In a robot's wrist, an upright shaft drives the input wheel of the flange's reducer. The gear on that shaft is needed, 150 a year.

- Mating wheel: 90 teeth, module 2, 20° pressure angle, 14 mm wide, with its lower face level with the shaft's lower end. Centre distance: 125 mm.
- Shaft: 15 mm, with a 5 × 5 × 14 key sunk 3 mm. Its last 16 mm are free.
- Above them lies a 2 mm shim ring of 21 mm outside diameter, and then a bearing in a fixed block. The gear must not rub on the block.
- Peak torque 40 N m, speed up to 3,200 rpm, both directions.
- It runs in an oil bath. Once the wrist is closed, no tool can reach it.

Centre distance and module leave 2 × 125 / 2 − 90 = 35 teeth. At 40 N m the tooth force is 40 / 0.035 = 1,140 N. Over 14 mm of width the tooth root sees about 110 MPa, which is low for case-hardened 16MnCr5. I harden for the flanks, since the gear turns fast and reverses all day.

The teeth fill the lower 14 mm, opposite the wheel's. The other 2 mm are a hub of 28 mm diameter, which with the shim ring keeps the 74 mm toothed disc 4 mm off the block.

So short a hub has no room for a set screw. The key carries the torque, and retaining compound holds the gear in place, for which the bore is 15.05 mm. Over the keyway 4.2 mm of hub remains. The blank is turned and broached, the teeth hobbed, and the gear hardened and ground.

The part in build123d (millimetres):

```python
"""Final pinion."""

from collections import namedtuple
from functools import cache
from math import acos, atan, atan2, ceil, copysign, cos, hypot, pi, radians, sin, tan
from build123d import *

LEAD_IN = 1
TIGHT = 0.02
BOND_PLAY = 0.05
SHAFT_D = 15
FINAL_MODULE = 2
FINAL_TEETH = (35, 90)
FINAL_WIDE = 14
METRIC = {3: (0.5, 3.4, 5.5, 2.5), 4: (0.7, 4.5, 7, 3), 5: (0.8, 5.5, 8.5, 4), 6: (1, 6.6, 10, 5), 8: (1.25, 9, 13, 6), 10: (1.5, 11, 16, 8),
          12: (1.75, 13.5, 18, 10), 16: (2, 17.5, 24, 14), 20: (2.5, 22, 30, 17)}
KEYS = {15: (5, 5, 3), 24: (8, 7, 4), 35: (10, 8, 5), 38: (10, 8, 5)}
X, Y, Z = Vector(1, 0, 0), Vector(0, 1, 0), Vector(0, 0, 1)


def facing(at, up):
    """A plane through a point, looking along up. Where up is -Y, its x and y are the part's x and z."""
    return Plane(at, x_dir=Y if abs(up.X) > 0.99 else X - up * up.X, z_dir=up)


def outline(corners):
    """A face from corners (x, y) or (x, y, radius)."""
    points, stops = [Vector(c[0], c[1]) for c in corners], []
    for k, p in enumerate(points):
        a, b = (points[k - 1] - p).normalized(), (points[(k + 1) % len(points)] - p).normalized()
        r, half = corners[k][2] if len(corners[k]) > 2 else 0, acos(max(-1, min(1, a.dot(b)))) / 2
        stops.append((p + a * (r / tan(half)), p + (a + b).normalized() * (r / sin(half) - r), p + b * (r / tan(half))) if r else (p,))
    edges = []
    for here, there in zip(stops, stops[1:] + stops[:1]):
        if len(here) > 1:
            edges.append(Edge.make_three_point_arc(*here))
        if (here[-1] - there[0]).length > 1e-6:
            edges.append(Edge.make_line(here[-1], there[0]))
    return Face(Wire(edges))


def belt(circles):
    """The face inside a belt that runs anticlockwise round circles (x, y, radius); it passes inside those of negative radius."""
    pairs = list(zip(circles, circles[1:] + circles[:1]))
    normals = [atan2(v - y, u - x) - acos((r - s) / hypot(u - x, v - y)) for (x, y, r), (u, v, s) in pairs]
    edges = []
    for k, (here, there) in enumerate(pairs):
        a, b = normals[k - 1], normals[k]
        sweep = (b - a) % (2 * pi) if here[2] > 0 else -((a - b) % (2 * pi))
        start, middle, end, away = (Vector(c[0] + c[2] * cos(t), c[1] + c[2] * sin(t)) for c, t in ((here, a), (here, a + sweep / 2), (here, b), (there, b)))
        edges += [Edge.make_three_point_arc(start, middle, end), Edge.make_line(end, away)]
    return Face(Wire(edges))


def disc(r, x=0, y=0):
    return Face(Wire.make_circle(r, Plane((x, y, 0))))


def oblong(x0, x1, y0, y1, r=0):
    return outline([(x0, y0, r), (x1, y0, r), (x1, y1, r), (x0, y1, r)])


def centred(long, wide, r=0):
    return oblong(-long / 2, long / 2, -wide / 2, wide / 2, r)


def oval(long, wide):
    return belt([((wide - long) / 2, 0, wide / 2), ((long - wide) / 2, 0, wide / 2)])


def pierced(face, *windows):
    return Face(face.outer_wire(), [w.outer_wire() for w in windows])


def prism(face, plane, start, end, edge=0, draft=0):
    """The face stands at start along the plane's normal, tapers by the draft toward end, and is rounded there."""
    way = plane.z_dir * copysign(1, end - start)
    foot = plane.offset(start) * face
    foot = foot if foot.normal_at().dot(way) > 0 else -foot
    body = Solid.extrude_taper(foot, way * abs(end - start), draft) if draft else Solid.extrude(foot, way * abs(end - start))
    return body.fillet(edge, max(body.faces(), key=lambda f: f.center().dot(way)).edges()) if edge else body


def upright(face, z0, z1, edge=0, draft=0):
    return prism(face, Plane.XY, z0, z1, edge, draft)


def turned(profile, plane=Plane.XY):
    """A body of revolution about the plane's normal, from corners (radius, height) or (radius, height, fillet)."""
    return plane * Solid.revolve(Plane.XZ * outline(profile), 360, Axis.Z)


def half_section(profile):
    return Plane.XZ * outline(profile)


def cut(*bodies):
    add(list(bodies), mode=Mode.SUBTRACT, clean=False)


Facing = namedtuple("Facing", "name at up size hole high", defaults=[0, 12])
Boring = namedtuple("Boring", "name at up d depth")
Spigot = namedtuple("Spigot", "name at up d depth clear")
Keyway = namedtuple("Keyway", "d z long")
Drilling = namedtuple("Drilling", "at up d depth kind tap", defaults=["drill", 0])


def tapped(plane, points, d, depth, kind="drill"):
    return [Drilling(plane.from_local_coords(p), plane.z_dir, d, depth + ceil(2 * METRIC[d][0]), kind, depth) for p in points]


@cache
def hole_body(d, depth, tap=0, point=0, lead=0):
    core = (d - METRIC[d][0]) / 2 if tap else d / 2
    return turned([(0, 0), *([(d / 2 + lead, 0), (d / 2, -lead)] if lead else [(d / 2, 0)]), *([(d / 2, -tap), (core, -tap)] if tap else []), (core, -depth), (0, -depth - point * core)])


def removed_by(feature, point=0):
    if isinstance(feature, Keyway):
        wide, _, deep = KEYS[feature.d]
        return prism(oval(feature.long, wide), Plane((0, 0, feature.z), x_dir=Z, z_dir=X), feature.d / 2 - deep, feature.d / 2 + 1)
    plane = facing(feature.at, feature.up)
    if isinstance(feature, Facing):
        shape = centred(*feature.size, 10) if isinstance(feature.size, tuple) else disc(feature.size / 2)
        return prism(pierced(shape, disc(feature.hole / 2)) if feature.hole else shape, plane, 0, feature.high)
    if isinstance(feature, Spigot):
        r, out = feature.d / 2, feature.clear / 2
        return turned([(r - LEAD_IN, 0), (r, -LEAD_IN), (r, -feature.depth), (out, -feature.depth), (out, 0)], plane)
    return plane * (hole_body(feature.d, feature.depth, lead=LEAD_IN) if isinstance(feature, Boring) else hole_body(feature.d, feature.depth, feature.tap, point))


def machine(features, drill_angle=180):
    """Takes facings, bores, keyways and holes out of the part that is being built."""
    cut(*[removed_by(feature, tan(radians(90 - drill_angle / 2))) for feature in features])


def hub_keyway(d):
    """The slot of a DIN 6885 key in a hub."""
    wide, high, deep = KEYS[d]
    return oblong(0, d / 2 + high - deep + 0.3, -wide / 2, wide / 2)


def hub_bore(gear):
    return gear.bore - TIGHT if gear.screw else gear.bore + BOND_PLAY


def set_screw_holes(gear):
    """The tapped hole from a hub's outside to its keyway, if it has one."""
    return tapped(facing((gear.hub / 2, 0, gear.screw[2]), X), [(0, 0)], gear.screw[0], (gear.hub - gear.bore) / 2 + 3) if gear.screw else []


def flank(module, teeth, backlash):
    """A 20 degree flank from root to tip as (radius, angle from the tooth's middle): the root as a hob leaves it, then the involute."""
    pitch, alpha, deep = module * teeth / 2, radians(20), 1.25 * module
    base, half = pitch * cos(alpha), (pi * module / 2 - backlash) / 2
    corner = half + deep * tan(alpha)
    lead = min(deep / tan(alpha), pitch * sin(alpha) * cos(alpha))
    root = [(hypot(pitch - deep, s), (corner + s + 0.02 * module) / pitch - atan(s / (pitch - deep))) for s in (0, 0.8 * lead)]
    start = max(hypot(pitch - deep, lead), base)
    radii = [start + (pitch + module - start) * f for f in (0, 0.18, 0.42, 0.7, 1)]
    return root + [(r, half / pitch + tan(alpha) - alpha - tan(acos(base / r)) + acos(base / r)) for r in radii]


def gear_face(module, teeth, backlash):
    """The outline of a spur gear, with a tooth on its x axis."""
    points, edges = flank(module, teeth, backlash), []
    for k in range(teeth):
        up, down, after = ([Vector(r * cos(t := 2 * pi * n / teeth + s * a), r * sin(t)) for r, a in points] for n, s in ((k, -1), (k, 1), (k + 1, -1)))
        edges += [Edge.make_three_point_arc(*up[i:i + 3]) for i in (0, 2, 4)] + [Edge.make_line(up[-1], down[-1])]
        edges += [Edge.make_three_point_arc(*down[i:i + 3][::-1]) for i in (4, 2, 0)] + [Edge.make_line(down[0], after[0])]
    return Face(Wire(edges))


BACKLASH = 0.15
Spur = namedtuple("Spur", "module teeth wide hub long bore screw", defaults=[None])
FINAL_PINION = Spur(FINAL_MODULE, FINAL_TEETH[0], FINAL_WIDE, 28, FINAL_WIDE + 2, SHAFT_D)


def spur_blank(gear):
    tip, bore = gear.module * (gear.teeth + 2) / 2, hub_bore(gear) / 2
    return [(tip, 0), (tip, gear.wide), (gear.hub / 2, gear.wide), (gear.hub / 2, gear.long - 0.5), (gear.hub / 2 - 0.5, gear.long),
            (bore + 0.5, gear.long), (bore, gear.long - 0.5), (bore, 0.5), (bore + 0.5, 0)]


gear = FINAL_PINION

with BuildPart() as wheel:
    revolve(half_section(spur_blank(gear)), Axis.Z)
    cut(upright(pierced(disc(gear.module * gear.teeth), gear_face(gear.module, gear.teeth, BACKLASH)), -1, gear.wide + 1), upright(hub_keyway(gear.bore), -1, gear.long + 1))
    if gear.screw:
        machine(set_screw_holes(gear))

result = wheel.part
```
